A pendulum arm carries a chain drive on its outer side that needs a cover against loose cables and fingers. Heights count from the arm's inner face, and lengths down from its pivot. The arm is 15 mm thick and 156 mm wide at the pivot. A sensor there stands 59 mm high. The chain runs down to a shaft at 481.5 mm, whose end is 61 mm high; screw heads round it reach 33 mm. M4 posts end at 65 mm height, on the centre line at 200 and 340 mm, and at 35 mm height, 100 mm to each side at 518 mm. A removable battery pack starts at 540 mm. Behind the pivot sits a round housing of 245 mm radius, centred 162 mm behind the inner face, whose open side this cover also closes. Two a year.

Three heights have to be covered, so the shape is three bodies joined into one shell of 2.5 mm ABS, vacuum-formed over a single tool.

A dome continues the housing's 245 mm sphere and closes its side; it stands 83 mm high at the pivot, well over the sensor. A low neck follows the arm and is 35 mm high inside, just above the screw heads. A ridge over the chain is 65 mm high inside and clears the shaft's end by 4 mm.

The neck has 4 degrees of draft and the ridge 7, so the shell leaves the tool. Its rim reaches the arm's inner face and so wraps the arm's edge. The foot is trimmed at 539.5 mm, so the battery pack comes off with the cover in place. Four screws hold it.

CAD program (CadQuery, mm):

```python
"""Arm cover."""

import math
import cadquery as cq

HEAD_R = 245
COVER_T, COVER_GAP, SKIRT = 2.5, 0.5, 10  # a forming tool runs SKIRT past the cover's rim
CHAIN_PITCH = 12.7
WHEEL_TEETH, SPROCKET_TEETH, RUN_LINKS = 32, 16, 38
WHEEL_R, SPROCKET_R = (CHAIN_PITCH / 2 / math.sin(math.pi / n) for n in (WHEEL_TEETH, SPROCKET_TEETH))
STEER_DOWN = math.sqrt((RUN_LINKS * CHAIN_PITCH) ** 2 - (WHEEL_R - SPROCKET_R) ** 2)
ARM_AT = 162
ARM_T = 15
NECK_TOP, NECK_WAIST, FLARE_W = 86, (70, -350), 170  # half widths of the cover
BLOCK_W = 200
BLOCK_TOP = -540
BLOCK_R = 782
NECK_POST_L = 20
RIDGE_POST_L = 50
RIDGE_R = (90, 56)
CLEAR = {3: 3.4, 4: 4.5, 5: 5.5, 6: 6.6, 8: 9}


def pair(x, y):
    return [(-x, y), (x, y)]


RIDGE_POST_AT, NECK_POST_AT = [(0, -200), (0, -340)], pair(100, -518)


def neck_plan(past):
    """The neck, from the pivot to its flare at the battery pack."""
    waist_x, waist_y = NECK_WAIST
    side = math.atan2(waist_y, waist_x - NECK_TOP)
    chord = math.atan2(BLOCK_TOP - waist_y, FLARE_W - waist_x)
    flare = 2 * chord - side
    end_x, end_y = FLARE_W + past * math.cos(flare), BLOCK_TOP + past * math.sin(flare)
    plan = (
        cq.Workplane("XY")
        .moveTo(-NECK_TOP, 0)
        .lineTo(-waist_x, waist_y)
        .tangentArcPoint((-FLARE_W, BLOCK_TOP), relative=False)
        .lineTo(-end_x, end_y)
        .lineTo(end_x, end_y)
        .lineTo(FLARE_W, BLOCK_TOP)
        .tangentArcPoint((waist_x, waist_y), relative=False)
        .lineTo(NECK_TOP, 0)
        .close()
        .val()
    )
    corners = [v for v in plan.Vertices() if v.Y > -1 or v.Y < BLOCK_TOP - 1]
    return plan.fillet2D(18, corners)


def tub(plan, height, draft, radius, wall):
    """A drafted body with a rounded top, over a plan on z = 0."""
    lean = math.radians(draft)
    rim = plan.offset2D(SKIRT * math.tan(lean) - wall / math.cos(lean), "intersection")
    return (
        cq.Workplane("XY")
        .newObject(rim)
        .toPending()
        .extrude(SKIRT + height - wall, taper=draft)
        .faces(">Z")
        .edges()
        .fillet(radius - wall)
        .translate((0, 0, -SKIRT))
    )


def ridge_plan():
    root_r, tip_r = RIDGE_R
    lean = math.asin((root_r - tip_r) / STEER_DOWN)
    root_x, root_y = root_r * math.cos(lean), -root_r * math.sin(lean)
    tip_x, tip_y = tip_r * math.cos(lean), -STEER_DOWN - tip_r * math.sin(lean)
    return (
        cq.Workplane("XY")
        .moveTo(root_x, root_y)
        .threePointArc((0, root_r), (-root_x, root_y))
        .lineTo(-tip_x, tip_y)
        .threePointArc((0, -STEER_DOWN - tip_r), (tip_x, tip_y))
        .close()
        .val()
    )


def arm_cover_body(wall=0):
    above = cq.Workplane("XY", origin=(0, 0, -SKIRT)).box(
        2 * HEAD_R + 10, 2 * HEAD_R + 10, HEAD_R, centered=(True, True, False)
    )
    return (
        cq.Workplane("XY")
        .sphere(HEAD_R - wall)
        .rotate((0, 0, 0), (0, 0, 1), 90)
        .translate((0, 0, -ARM_AT))
        .intersect(above)
        .union(tub(neck_plan(past=110), ARM_T + NECK_POST_L + COVER_T, 4, 10, wall))
        .union(tub(ridge_plan(), ARM_T + RIDGE_POST_L + COVER_T, 7, 22, wall))
    )


def post_holes(at, top):
    return (
        cq.Workplane("XY", origin=(0, 0, top))
        .pushPoints(at)
        .circle(CLEAR[4] / 2)
        .extrude(-COVER_T)
    )


def make_arm_cover():
    """Dome over the pivot, neck, and the ridge over the chain."""
    room = cq.Workplane("XY", origin=(0, BLOCK_TOP + COVER_GAP, 0)).box(
        2 * BLOCK_W, 2 * BLOCK_R, HEAD_R, centered=(True, False, False)
    )
    return (
        arm_cover_body()
        .cut(arm_cover_body(COVER_T))
        .intersect(room)
        .cut(post_holes(RIDGE_POST_AT, ARM_T + RIDGE_POST_L + COVER_T))
        .cut(post_holes(NECK_POST_AT, ARM_T + NECK_POST_L + COVER_T))
    )


result = make_arm_cover()
```
